All plugs of a robot arm meet in one enclosure behind its round base. It also shelters a circuit board. Heights are from the base's underside, distances from its axis.

- It stands on the base's flange: top 55 high, edge at 492 radius, M10 threads on 467 radius at 4° and 11° each side of straight back.
- A conical guard rises in front of it, from 435 radius at 130 high to 374 at 322. Two 34 conduits leave it 165 high, 40 each side of the middle, in rubber sleeves made for 44 holes.
- Panel connectors: one 24 B (cut-out 112 × 35), one 10 B (65 × 35), three round ones with M20×1.5 threads.
- Three 8 mm hoses pass through M16×1.5 glands.
- Board: 160 × 110, six M3 screws at 0 and ±74 by ±49.
- Earthing: one M6 stud in the enclosure, and one on the base's flange that must be reached from inside, at 467 radius and 7.5° from straight back, on the side away from the hoses.
- A rating plate on four M4 screws at ±21 by ±45, and two M10×1 ports closed by plugs.
- The arm's tail sweeps over it from 325 high.
- Dust and splashes; condensation must not reach the board.
- 100 a year.

The enclosure must follow a round flange and a cone, carry many threads and keep a board dry. Bent sheet would need a welded, shaped front and a nut for every thread. A sand casting in A356 gives all of it in one piece, and 100 a year doesn't pay for a die.

It is 260 wide and reaches from 25 to 210 high, well under the arm's tail. Walls are 7 thick, enough for more than four turns of the M20×1.5 threads, with 1.5° of draft. Round the flange's edge, milling leaves 4; no thread sits there. Over the base's flange the floor is 12 thick, and its sole is milled to sit flat at 55.

The front wall leans with the cone and has two 44 holes for the conduits. The printed core also forms both panel cut-outs, which saves milling them. Bosses lift the board 23 above the floor, and two threaded drains let water out below it. That doesn't stop drops that form under the lid from falling on the board. So the board's designer is asked for a plastic drip cover, 180 × 130 and 3 thick, which stands out 10 past the board all round and is open at the sides for the leads. Four M3 spacers carry it in place of the board's corner screws. They are 40 long, which leaves 33 above the 7 high plugs for the leads to turn. Their 8 long studs pass the 1.6 thick board and reach 6.4 into the bosses' threads, which are 9 deep. Sealing washers under the cover's screws keep water from running down the spacers. The wiring's designer is asked to let each lead dip below the board's edge before it rises to its plug, or water runs down it under the cover. The 23 below the board and over 50 along its long sides leave room for that. The power leads cross above the cover, and have 45 behind it to come down to their socket. The model still lacks both the cover and leads laid so, and the enclosure isn't used until it has them. The open top is milled for a gasketed lid on six M5 screws.

CAD program (FreeCAD, mm):

```python
"""Connector housing."""

import math
import FreeCAD as App
import Part
from FreeCAD import Vector

PX = Vector(1, 0, 0)
NX = Vector(-1, 0, 0)
NY = Vector(0, -1, 0)
PZ = Vector(0, 0, 1)
NZ = Vector(0, 0, -1)
PITCH = {3: 0.5, 5: 0.8}
CLEAR = {10: 11}
STOCK = 3  # on the open top, which is milled; the sole has 2


def turned(r, angle, centre=(0, 0)):
    return centre[0] + r * math.cos(math.radians(angle)), centre[1] + r * math.sin(math.radians(angle))


def grid(xs, ys):
    return tuple((x, y) for x in xs for y in ys)


def moved(points, centre):
    return tuple((x + centre[0], y + centre[1]) for x, y in points)


def at_x(x, *points):
    return [Vector(x, y, z) for y, z in points]


def at_z(z, *points):
    return [Vector(x, y, z) for x, y in points]


def rod(at, way, d, length, end_d=None):
    if end_d:
        return Part.makeCone(d / 2, end_d / 2, length, at, way)
    return Part.makeCylinder(d / 2, length, at, way)


def spun(corners):
    """A round body from its half section (r, z)."""
    points = [Vector(r, 0, z) for r, z in corners]
    return Part.Face(Part.makePolygon(points + points[:1])).revolve(Vector(0, 0, 0), PZ, 360)


def plain(at, out, d, depth):
    """The rooms of through holes, tapped ones at their nominal diameter."""
    return [rod(p - out * (depth + 1), out, d, depth + 2) for p in at]


def tapped(at, m, depth):
    """The rooms of blind taps from above; they end in the drill's point."""
    core, deep = round(m - PITCH[m] + 0.01, 1), depth + 3 * PITCH[m]
    room = spun([(0, 1), (m / 2, 1), (m / 2, -depth), (core / 2, -depth), (core / 2, -deep), (0, -deep - 0.3 * core)])
    return [room.translated(p) for p in at]


def frame(origin, x_dir, z_dir):
    return App.Placement(origin, App.Rotation(x_dir, z_dir.cross(x_dir), z_dir, "ZXY"))


def on_wall(wall, *points):
    return [wall.multVec(Vector(x, y, 0)) for x, y in points], wall.Rotation.multVec(PZ)


BASE_D = 984
BASE_FLANGE_Z = 55
CONDUIT_WAY = 44
CONDUIT_Z = 165
CONDUIT_YS = (-40, 40)
HOUSING_REAR, HOUSING_FRONT, HOUSING_W, HOUSING_Z, HOUSING_TOP, HOUSING_WALL, HOUSING_DRAFT = -775, -385, 260, 25, 210, 7, 1.5
HOUSING_NOSE = [(BASE_D / 2 + 3, 0), (BASE_D / 2 + 3, BASE_FLANGE_Z - 2), (448, BASE_FLANGE_Z - 2), (444, 112), (439, 132), (409, 230)]  # follows base and shroud
HOUSING_LEDGE = 67
HOUSING_SEAM = -490
BOARD_Z = 55
HOUSING_FEET = tuple(turned(467, 180 + a) for a in (-11, -4, 4, 11))
HOUSING_SOLE = rod(Vector(0, 0, BASE_FLANGE_Z), NZ, BASE_D + 12, BASE_FLANGE_Z)
HOUSING_HOLES = plain(at_z(HOUSING_LEDGE, *HOUSING_FEET), PZ, CLEAR[10], HOUSING_LEDGE - BASE_FLANGE_Z)
LID_SCREWS = grid((-762, -615, -470), (-119, 119))
LID_TAPS = tapped(at_z(HOUSING_TOP, *LID_SCREWS), 5, 12)
BOARD_AT = (-620, 0)
BOARD_SCREWS = at_z(BOARD_Z, *moved(grid((-74, 0, 74), (-49, 49)), BOARD_AT))
BOARD_TAPS = tapped(BOARD_SCREWS, 3, 9)  # the corner ones hold the spacers of the board's drip cover
LEAN = turned(1, HOUSING_DRAFT)
REAR_WALL = frame(Vector(HOUSING_REAR, 0, HOUSING_TOP + STOCK), NY, Vector(-LEAN[0], 0, -LEAN[1]))
SIDE_WALL = frame(Vector(0, -HOUSING_W / 2, HOUSING_TOP + STOCK), PX, Vector(0, -LEAN[0], -LEAN[1]))
POWER_SOCKETS = {
    "Power socket": (App.Placement(Vector(-38, -135, 0), App.Rotation(PZ, 90)), 130),
    "Wrist socket": (App.Placement(Vector(75, -118, 0), App.Rotation()), 83),
}  # place and screw pitch of a 24 B and a 10 B housing
POWER_SCREWS_APART = 32
CUTOUT_W = 35
CUTOUT_SHORT = 18
CUTOUT_R = 3.5
REAR_SOCKETS_AT, SIDE_SOCKET_AT = ((0, -70), (-70, -70)), (-685, -98)
RATING_AT = (-548, -88)
RATING_SCREWS = grid((-21, 21), (-45, 45))
POWER_TAPS = []
for at, pitch in POWER_SOCKETS.values():
    screws = grid((-POWER_SCREWS_APART / 2, POWER_SCREWS_APART / 2), (-pitch / 2, pitch / 2))
    points = [REAR_WALL.multVec(at.multVec(Vector(x, y, 0))) for x, y in screws]
    POWER_TAPS += plain(points, REAR_WALL.Rotation.multVec(PZ), 4, HOUSING_WALL)
REAR_SOCKETS = plain(*on_wall(REAR_WALL, *REAR_SOCKETS_AT), 20, HOUSING_WALL)
SIDE_SOCKET = plain(*on_wall(SIDE_WALL, SIDE_SOCKET_AT), 20, HOUSING_WALL)
HOSE_PORTS = plain(*on_wall(SIDE_WALL, (-720, -24), (-670, -24), (-640, -24)), 16, HOUSING_WALL)  # air and coolant hoses pass unbroken: the housing holds no joint of theirs
HOUSING_DRAINS = plain(at_z(HOUSING_Z, (-735, -85), (-560, -85)), NZ, 12, HOUSING_WALL)
BASE_EARTH_AT = turned(467, 172.5)
SIDE_PORTS = plain(*on_wall(SIDE_WALL, (-675, -54), (-652, -150)), 10, HOUSING_WALL)  # DIN 908 M10x1
HOUSING_EARTH = plain(at_z(HOUSING_LEDGE, (-467, 0)), PZ, 6, HOUSING_LEDGE - BASE_FLANGE_Z)
RATING_TAPS = plain(*on_wall(SIDE_WALL, *moved(RATING_SCREWS, RATING_AT)), 4, HOUSING_WALL)
HOUSING_DRILLING = [
    *HOUSING_HOLES, *LID_TAPS, *BOARD_TAPS, *POWER_TAPS, *REAR_SOCKETS, *SIDE_SOCKET, *HOSE_PORTS,
    *HOUSING_DRAINS, *SIDE_PORTS, *HOUSING_EARTH, *RATING_TAPS,
    *plain(at_x(-410, *grid(CONDUIT_YS, [CONDUIT_Z])), PX, CONDUIT_WAY, 36),
    *plain(at_z(HOUSING_LEDGE, BASE_EARTH_AT), PZ, 20, HOUSING_LEDGE - BASE_FLANGE_Z),
]


def oblong(x0, x1, y0, y1, r, z=0):
    """A rectangular wire with round corners."""
    corners = [(x1 - r, y0 + r, 270), (x1 - r, y1 - r, 0), (x0 + r, y1 - r, 90), (x0 + r, y0 + r, 180)]
    arcs = [Part.makeCircle(r, Vector(x, y, z), PZ, a, a + 90) for x, y, a in corners]
    edges = []
    for arc, following in zip(arcs, arcs[1:] + arcs[:1]):
        edges += [arc, Part.makeLine(arc.Vertexes[-1].Point, following.Vertexes[0].Point)]
    return Part.Wire(edges)


def tapered(x0, x1, y0, y1, r, top, bottom, taper):
    """A block with round corners that narrows downwards by the taper."""
    d = (top - bottom) * math.tan(math.radians(taper))
    upper = oblong(x0, x1, y0, y1, r, top)
    lower = oblong(x0 + d, x1 - d, y0 + d, y1 - d, r - d, bottom)
    return Part.makeLoft([upper, lower], True, True)


def past(at, out, size=1200):
    """What a facing cut takes away."""
    return rod(at, out, size, 20)


def panel_cutouts():
    """Their rooms, from just inside the rear wall outwards."""
    rooms = []
    for at, pitch in POWER_SOCKETS.values():
        half = (pitch - CUTOUT_SHORT) / 2
        outline = Part.Face(oblong(-CUTOUT_W / 2, CUTOUT_W / 2, -half, half, CUTOUT_R))
        room = outline.extrude(PZ * (HOUSING_WALL + 4))
        inside = frame(REAR_WALL.multVec(at.Base) + Vector(HOUSING_WALL + 2, 0, 0), NY, NX)
        turn = App.Placement(Vector(0, 0, 0), at.Rotation)
        rooms.append(room.transformed((inside * turn).toMatrix()))
    return rooms


def housing_casting():
    top, w, t = HOUSING_TOP + STOCK, HOUSING_W / 2, HOUSING_WALL
    room = tapered(HOUSING_REAR + t, HOUSING_FRONT, t - w, w - t, 10, top, HOUSING_Z + t, HOUSING_DRAFT)
    room = room.cut(spun([(0, 0), *((r + t, HOUSING_LEDGE if 0 < z < HOUSING_LEDGE else z) for r, z in HOUSING_NOSE), (0, HOUSING_NOSE[-1][1])]))
    for x, y in LID_SCREWS:  # bosses, run into the nearest walls
        y0, y1 = sorted((y - math.copysign(7, y), y + math.copysign(20, y)))
        room = room.cut(tapered(x - (20 if x < HOUSING_REAR + 20 else 7), x + 7, y0, y1, 6, top, HOUSING_Z, -1))
    room = room.cut([rod(p, NZ, 9, BOARD_Z - HOUSING_Z, 13) for p in BOARD_SCREWS])

    housing = tapered(HOUSING_REAR, HOUSING_FRONT + 15, -w, w, 14, top, HOUSING_Z, HOUSING_DRAFT)
    housing = housing.cut(spun([(0, 0), *HOUSING_NOSE, (0, HOUSING_NOSE[-1][1])]))
    housing = housing.cut(room)
    section = [SIDE_WALL.multVec(Vector(HOUSING_SEAM - 3, y, z)) for y, z in ((-top, -1), (1, -1), (1, 1), (-top, 1))]
    seam = Part.Face(Part.makePolygon(section + section[:1])).extrude(PX * 3)
    housing = housing.cut([seam, seam.mirror(Vector(0, 0, 0), Vector(0, 1, 0))])
    return housing.cut(panel_cutouts()).removeSplitter()


housing = housing_casting()
housing = housing.cut([past(Vector(HOUSING_REAR, 0, HOUSING_TOP), PZ), HOUSING_SOLE])
housing = housing.cut(HOUSING_DRILLING)

result = housing.removeSplitter()
Part.show(result)
```
